Between a granite bridge and the vertical axis of a micro-mill sits this part, which lets the axis be set upright and then keeps it there. Measured from the middle of the axis body, the body brings four M4 screws at 45 mm up and down and 38 mm to each side, standing out 7 mm, and it slides over two 4 mm dowels, 12 mm long, which reach 6 mm into it at 38 mm to each side. The stone has six M6 threads, 16 mm deep, at 76 mm to each side and at 48, 3 and -42 mm in height; they take 3.5 N m. Covers beside the body reach 56 mm out. In a jam 700 N pushes upward, 108 mm in front of the stone. Five are needed a year.

Bonded threads in stone are never placed to a hundredth, so this plate separates coarse fixing from fine location. Its six M6 holes are 6.6 mm wide, which leaves 0.3 mm all round to turn the axis upright by dial gauge before tightening.

I mill it from 6061-T6 plate, 170 x 108 x 8 mm. The 8 mm gives the M4 screws 7 mm of thread and the dowels 6 mm of press fit, in holes of 3.98 mm. Counterbores leave 3.5 mm under the M6 heads, so 16 mm screws enter the stone by 12.5 mm. The heads stand 1.5 mm proud, which is harmless at 76 mm, outside the covers.

The jam gives 700 x 108 = 76 N m. About the plate's upper edge that pulls the lowest screws with about 290 N each, a tenth of their 2.9 kN preload.

The model, in build123d:

```python
"""Adapter plate. x points up and z away from the stone; the origin is the middle of the plate's face on the stone, 3 mm above the middle of the axis body."""

from types import SimpleNamespace as Sizes
from build123d import *

CLEAR = {2: 2.4, 3: 3.4, 4: 4.5, 5: 5.5, 6: 6.6}
COUNTERBORE = {3: 6.2, 4: 7.6, 5: 9.5, 6: 11}
DOWEL_D = 4
PRESS = 0.02
ADAPTER_W, ADAPTER_H, ADAPTER_T, ADAPTER_Z = 170, 108, 8, 353
ADAPTER_SCREWS = [(up, across) for up in (-45, 0, 45) for across in (-76, 76)]
Z_MIDDLE = 350
Z = Sizes(name="z", on="frame", half=68, width=88, seat=21, deck=34, axis=16, gauge=26, pose=12, drive_t=10, drive_w=88, idle_w=56,
          drive_screw=(37, 9), drive_pin=(27, 6), idle_screw=22, mount=(45, 38), mount_m=4, mount_l=20, mount_grip=13, side=0)
Z.at = Location(Plane((0, -ADAPTER_T, Z_MIDDLE), x_dir=(0, 0, 1), z_dir=(0, -1, 0)))
CUT = Mode.SUBTRACT
UP = (0, 0, 1)
HANGING = (Align.CENTER, Align.CENTER, Align.MAX)


def facing(way, points):
    """Places at the points, with z along way."""
    return [Location(Plane(point, z_dir=way)) for point in points]


def corners(x, y):
    return [(i * x, j * y) for i in (-1, 1) for j in (-1, 1)]


def row(pitch, count):
    return [pitch * (k - (count - 1) / 2) for k in range(count)]


def level(points, z):
    return [(x, y, z) for x, y in points]


def slab(x, y, z, mode=Mode.ADD):
    """A box; each size is a pair (from, to) or a width about zero."""
    spans = [sorted(s) if isinstance(s, tuple) else (-s / 2, s / 2) for s in (x, y, z)]
    with Locations(tuple(low for low, _ in spans)):
        Box(*(high - low for low, high in spans), align=Align.MIN, mode=mode)


def drill(way, points, d, depth, lead_in=0):
    """Holes into the face that looks along way."""
    with Locations(*facing(way, points)):
        Cylinder(d / 2, depth, align=HANGING, mode=CUT)
        if lead_in:
            Cone(d / 2, d / 2 + lead_in, lead_in, align=HANGING, mode=CUT)


def counterbore(way, points, m, thickness, grip):
    """Holes for socket screws, with grip of metal under the heads."""
    drill(way, points, CLEAR[m], thickness)
    drill(way, points, COUNTERBORE[m], thickness - grip)


def stage_seat(stage, thickness, shift=0):
    """Threads and dowel holes for a stage's body."""
    drill(UP, [(x + shift, y, thickness) for x, y in corners(*stage.mount)], stage.mount_m, thickness)
    drill(UP, [(shift, y, thickness) for y in row(2 * stage.mount[1], 2)], DOWEL_D - PRESS, thickness)


with BuildPart() as plate:
    slab(ADAPTER_H, ADAPTER_W, (0, ADAPTER_T))
    counterbore(UP, level(ADAPTER_SCREWS, ADAPTER_T), 6, ADAPTER_T, 3.5)
    stage_seat(Z, ADAPTER_T, Z_MIDDLE - ADAPTER_Z)

result = plate.part
```
